A drone's camera and battery hang from two rails under its lower plate. Each rail is held at two places, by this bracket.

- Above: the plate's flat underside, the datum. Two M2.5 × 6 screws come down through the 2 mm plate, 7 mm either side of the rail's axis.
- Below: a 12 mm rail, centred 17 mm under the datum, in a rubber ring. The ring snaps into a 16 mm hole in a wall 5 mm thick, and its lips reach 18.5 mm across on both faces.
- A battery tray beside it is clipped to the rail and needs the space from 4 mm inboard of the bracket's middle.
- Load: 17 N downward in a landing at twice the weight.
- Outdoors, dry. 2,000 a year.

Seen along the rail, the whole job is a flat outline: an eye, a neck and a bar. So it is cut by laser from 5 mm aluminium plate, the thickness the ring's groove asks for. Only the two screw holes are left to drill and tap, in a jig.

The eye is 21 mm across round the 16 mm hole. That leaves 2.5 mm of wall, and the ring's 18.5 mm lips lie fully on metal.

The bar is 20 mm wide and 4 mm high. A 6 mm screw has 4 mm left below the plate, so it uses the full thread and ends flush. Across the plate's 5 mm thickness, 1.25 mm of metal stays on each side of the thread's hole.

A 9 mm neck joins the two, with 1.6 mm radii at its corners. At 17 N it is hardly stressed; its width saves weight between the screws and the eye.

The model, in OpenSCAD:

```openscad
// Rail hanger. The origin is on the rail's axis, midway through the thickness; z points up, and the plate's underside is at z = 17.

$fn = 96;

eps = 0.01;

fine_corner = 1.6;
hanger_drop = 17;
hanger_t = 5;
hanger_d = 21;
hanger_bore = 16;
hanger_screw_x = 7;
hanger_bar_w = 20;
hanger_bar_h = 4;
hanger_neck = 9;
hanger_screw_d = 2.5;

module hanger_face() {
    difference() {
        // Round the inner corners where the neck meets the ring and the bar
        offset(r = -fine_corner) offset(delta = fine_corner) union() {
            circle(d = hanger_d);
            translate([-hanger_neck / 2, 0])
                square([hanger_neck, hanger_drop]);
            translate([-hanger_bar_w / 2, hanger_drop - hanger_bar_h])
                square([hanger_bar_w, hanger_bar_h]);
        }
        circle(d = hanger_bore);
    }
}

module hanger() {
    difference() {
        rotate([90, 0, 0])
            linear_extrude(height = hanger_t, center = true)
                hanger_face();
        for (x = [-hanger_screw_x, hanger_screw_x])
            translate([x, 0, hanger_drop - hanger_bar_h - 1])
                cylinder(d = hanger_screw_d, h = hanger_bar_h + 1 + eps);
    }
}

hanger();
```
